Design the driven crank of a shaker whose table circles at 300 rpm. Two idle cranks share its throw.
- Datum: crank axis, top of the upper main bearing z = 0, pin towards +x.
- Main bearings: two, 15 × 32 × 9 mm, with a 4 mm spacer, down to z = −22. Their housing rises to z = 4.
- Pulley: bore 12.02, z = −22 to −35.5, 594 N mm through a 4 × 4 × 10 key.
- Carrier bearing: 12 × 28 × 8, at x = 15 ± 0.02, z = 21 to 29.
- Inner rings slide on and must be clamped, since the table can pull upwards. M5 screws and 15 mm washers are available.
- Counterweight: 5 mm thick where it rests at z = 11, with a 17 mm hole round the pin and M5 × 10 screws at (0, ±18) and (−18, 0). Outside a 64 mm recess, which takes the web, it hangs down to z = −3.05.
- Pin load: 214 N down to 88 N up, with 95 N sideways.
- Runs for days; 1,000 a year.

Three linked cranks bind if their throws differ, so pin and journal are turned from one piece of C45 on two centres and then ground. That holds the 15 mm throw to ±0.02 mm.

The journals measure 14.99 and 11.99 mm, so the inner rings slide on. Pin and pulley stub each end 0.5 mm short of what they carry; the M5 end screws therefore clamp the rings against the shoulders, and the crank also holds when the table pulls up.

A 5 mm collar lifts the web 1 mm clear of the housing. The web is 50 mm across and 6 mm thick, enough thread for the 5 mm that the counterweight's screws enter. The pin's 16 mm collar passes through the counterweight's 17 mm hole.

Reliefs 0.2 mm deep let the grinding wheel run out at the shoulders. At the main journal's relief, 14.6 mm across, bending is (214 × 15 + 95 × 25) / 305 = 18 N/mm², low for C45 even with endless reversals.

CAD program (CadQuery, mm):

```python
"""Drive eccentric."""

import cadquery as cq

THROW = 15
MAIN_BEARING, PIN_BEARING = (15, 32, 9), (12, 28, 8)  # 6002 and 6001, shielded and greased: bore, outside, width
SPACER_H = 4
JOURNAL_PLAY = 0.01
STACK = 2 * MAIN_BEARING[2] + SPACER_H
COLLAR_D, WEB_D, WEB_Z, WEB_TOP, PIN_COLLAR_D, PIN_Z = 19, 50, 5, 11, 16, 21
PULLEY_W = 10
PULLEY_HUB_H = 3.5
STUB_D = 12
PULLEY_Z = -STACK - PULLEY_HUB_H - PULLEY_W / 2
DRAW, RELIEF, END_THREAD = 0.5, (0.2, 1.1), 10  # each journal ends DRAW short of what it carries; relief at its shoulder; M5 in its end
JOURNAL_END, STUB_END, PIN_END = DRAW - STACK, PULLEY_Z - PULLEY_W / 2 + DRAW, PIN_Z + PIN_BEARING[2] - DRAW
KEY = 4
KEY_L = 10
KEY_DEPTH = 2.5
KEY_Z = (JOURNAL_END + STUB_END) / 2
WEIGHT_SCREWS = [(0, 18), (-18, 0), (0, -18)]
PITCH = {3: 0.5, 4: 0.7, 5: 0.8, 6: 1, 8: 1}


def revolved(outline):
    """A solid of revolution about z, from (radius, z) corners."""
    return cq.Workplane("XZ").polyline(outline).close().revolve(360, (0, 0, 0), (0, 1, 0))


def drill_depth(d, thread):
    return thread + 3 * PITCH[d]


def tapped(d, thread):
    """A blind tapped hole, down from z = 0."""
    r, depth = (d - PITCH[d]) / 2, drill_depth(d, thread)
    return revolved([(0, 0), (d / 2, 0), (d / 2, -thread), (r, -thread), (r, -depth), (0, -depth - 0.6 * r)])


def journal(d, shoulder, end):
    """Outline of a ground journal, from the relief at its shoulder to its chamfered end."""
    r, way = (d - JOURNAL_PLAY) / 2, 1 if end > shoulder else -1
    root, far = d / 2 - RELIEF[0], shoulder + way * RELIEF[1]
    return [(root, shoulder), (root, far), (r, far), (r, end - way * 0.5), (r - 0.5, end)]


def crank_to(end):
    """Web, pin and journal, with the pulley's stub if it ends beyond the journal."""
    stub = (STUB_D - JOURNAL_PLAY) / 2
    tip = [(stub, JOURNAL_END), (stub, end + 0.5), (stub - 0.5, end)] if end < JOURNAL_END else []
    crank = revolved([(0, WEB_TOP), (WEB_D / 2, WEB_TOP), (WEB_D / 2, WEB_Z), (COLLAR_D / 2, WEB_Z), (COLLAR_D / 2, 0),
                      *journal(MAIN_BEARING[0], 0, JOURNAL_END), *tip, (0, end)])
    pin = revolved([(0, WEB_TOP), (PIN_COLLAR_D / 2, WEB_TOP), (PIN_COLLAR_D / 2, PIN_Z),
                    *journal(PIN_BEARING[0], PIN_Z, PIN_END), (0, PIN_END)])
    screw_holes = cq.Workplane("XY").pushPoints(WEIGHT_SCREWS).circle(2.5).extrude(WEB_TOP)
    return (
        crank.union(pin.translate((THROW, 0, 0)))
        .cut(tapped(5, END_THREAD).translate((THROW, 0, PIN_END)))
        .cut(tapped(5, END_THREAD).rotate((0, 0, 0), (1, 0, 0), 180).translate((0, 0, end)))
        .cut(screw_holes)
    )


def make_key():
    return cq.Workplane("YZ").slot2D(KEY_L, KEY, 90).extrude(KEY)


result = crank_to(STUB_END).cut(make_key().translate((STUB_D / 2 - KEY_DEPTH, 0, KEY_Z)))
```
